The power board of our spraying drone lies between two flat hub plates 50 mm apart. Design what keeps rain and wash water from reaching it from the sides. It goes round eight 7.94 mm posts that stand 101 mm from the centre. Openings in the lower plate begin 119 mm out, and notches in the upper plate reach 95.3 mm.

Leads must get out, and lie in place with their plugs on when the upper plate goes on. Heights are above the lower plate, angles anticlockwise from the right-hand side. At 22.5 degrees and every 45 on, three leave 36 mm up: 3 mm in the middle, 4 mm ones 4 degrees to either side. A 6 mm lead leaves at 308 degrees and a 3 mm one at 232, both 26 mm up. More 3 mm leads leave at 37, 143, 217 and 323 degrees, 19 mm up, and 2.5 mm ones at 217 and 323 degrees, 31 mm up. There is no load. We build 200 a year.

Thirty-two leads have to pass a seal that goes in before the hub is closed. A rigid ring would need a grommet for each, so I use closed-cell foam, which seals by itself on the plates and can be slit to let each lead in.

It is a strip 4 mm thick, cut by laser with all its holes, shaped warm over a drum and glued end to end. At 200 a year that needs no mould. The inside radius is 105 mm, so the ring rests against the posts, which hold it round. The outside, at 109 mm, stays 10 mm clear of the lower plate's openings.

The strip is 51 mm high in a 50 mm gap, so closing the hub squeezes it by 1 mm. Each hole has its lead's own diameter, 3, 4 or 6 mm, except that the two 2.5 mm leads also get 3 mm holes. A knife cut from the top edge down to each hole lets the lead be laid in with its plug on, and the foam closes behind it.

The holes alone don't seal: 30 leads lie in theirs without any squeeze, and the two 2.5 mm ones have 0.25 mm of air all round. Nor does anything press the cuts shut, and smaller holes would only let the leads wedge them open. So once the leads are laid in, and before the upper plate goes on, butyl putty is pressed round each lead and along its whole cut, on the outside of the ring. Laid 3 mm thick, it stays 7 mm clear of the lower plate's openings. Whoever changes a lead later renews its putty.

The model, in build123d:

```python
"""Bay wall. It stands on the lower plate at z = 0; ARM_Z, LOWER_TOP and the leads' heights count from the ground, 489 mm lower."""

import math
from build123d import *

ARM_Z = 516
ARM_STEP = 45
ARM_ANGLES = [ARM_STEP / 2 + ARM_STEP * k for k in range(8)]
BRACKET_LOW, BRACKET_HIGH = -27, 23
LOWER_TOP = ARM_Z + BRACKET_LOW
SPACER_L = BRACKET_HIGH - BRACKET_LOW
PUMP_LEAD_D = 6
POWER_LEAD_D = 4
SIGNAL_LEAD_D = 3
BAY_R, BAY_T, BAY_H = 105, 4, SPACER_L + 1  # a foam wall round the spacers, squeezed between the plates, keeps water from the board
BAY_LEAD_STEP, BAY_LEAD_Z = 4, ARM_Z + 9
BAY_PORTS = {"pump": (308, 515, PUMP_LEAD_D), "receiver": (232, 515, SIGNAL_LEAD_D),  # angle, height, diameter
             "front leg": (323, 508, SIGNAL_LEAD_D), "rear leg": (37, 508, SIGNAL_LEAD_D), "whip": (323, 520, SIGNAL_LEAD_D)}  # these three on both sides
DOWN = (Align.CENTER, Align.CENTER, Align.MAX)


def polar(r, degrees):
    return r * math.cos(math.radians(degrees)), r * math.sin(math.radians(degrees))


def facing(origin, way, x_dir=None):
    """A place whose z points along way."""
    return Plane(origin, x_dir=x_dir, z_dir=way).location


def outline(corners):
    """A face through (x, y) or (x, y, radius) corners."""
    face = Face(Wire.make_polygon([c[:2] for c in corners]))
    for c in corners:
        if len(c) > 2:
            face = face.fillet_2d(c[2], [min(face.vertices(), key=lambda v: math.dist((v.X, v.Y), c[:2]))])
    return face if face.normal_at().Z > 0 else -face


def half_section(corners):
    """(radius, z) corners as a face to revolve about Z."""
    return Plane.XZ * outline(corners)


def ring_section(bore, outside, z0, z1):
    return half_section([(bore / 2, z0), (outside / 2, z0), (outside / 2, z1), (bore / 2, z1)])


def drilled(d, depth):
    """A hole that runs down from each place."""
    Cylinder(d / 2, depth, align=DOWN, mode=Mode.SUBTRACT)


def bay_holes():
    """Angle, height and diameter of every lead that passes the bay's wall."""
    arms = [(a + side * BAY_LEAD_STEP, BAY_LEAD_Z, POWER_LEAD_D if side else SIGNAL_LEAD_D) for a in ARM_ANGLES for side in (-1, 0, 1)]
    left = [((180 - a) % 360, z, d) for a, z, d in (BAY_PORTS[name] for name in ("front leg", "rear leg", "whip"))]
    return arms + left + list(BAY_PORTS.values())


with BuildPart() as wall:  # closed-cell foam, its ends glued together; each lead is laid in through a knife cut from above, then lead and cut are sealed outside with butyl putty
    revolve(ring_section(2 * BAY_R, 2 * (BAY_R + BAY_T), 0, BAY_H), Axis.Z)
    for angle, z, d in bay_holes():
        with Locations(facing((*polar(BAY_R + BAY_T + 1, angle), z - LOWER_TOP), (*polar(1, angle), 0))):
            drilled(d, BAY_T + 2)

result = wall.part
```
